Some users of a servo motor add a 15 x 32 x 5 lip seal at the shaft exit, but the aluminium housing's bore there is 35 H7, because the front bearing goes in through it. An adapter is needed between the two, in the first 5.5 mm behind the mounting face, where a circlip begins; the 15 mm shaft turns inside it. It must stay put under the seal's friction at a housing temperature of 100 °C, may meet water and gearbox oil, and is fitted to all 6,000 motors a year.

The adapter is a plain ring, 32 inside and 5 long like the seal, which leaves half a millimetre to the circlip. Pressing it in needs no further parts in a wall of only 1.5 mm.

The outside is 35.06 js6, which is 0.027 to 0.068 tight in the H7 bore. Heat decides the material. Over a rise of 80 K the aluminium bore outgrows plain steel by about 35 × 80 × 0.000009 = 0.025 mm, nearly all of the smallest grip. Stainless 303 expands more and loses only about 0.011. It also resists the water, and this grade cuts freely.

Turning from tube wastes little metal and finishes bore and outside in one set-up. Chamfers of 0.3 on all edges lead the ring into the housing and the seal into the ring.

The part in CadQuery (millimetres):

```python
"""Seal sleeve."""

import cadquery as cq

FRONT_OD = 35
SLEEVE_BORE, SLEEVE_L, SLEEVE_GRIP = 32, 5, 0.06  # seat for a shaft seal 15 x 32 x 5


def ring(bore, outside, length, edge):
    """A ring from z = 0 with all four edges chamfered."""
    return (
        cq.Workplane("XY")
        .circle(outside / 2)
        .circle(bore / 2)
        .extrude(length)
        .faces("<Z or >Z")
        .edges()
        .chamfer(edge)
    )


result = ring(SLEEVE_BORE, FRONT_OD + SLEEVE_GRIP, SLEEVE_L, 0.3)
```
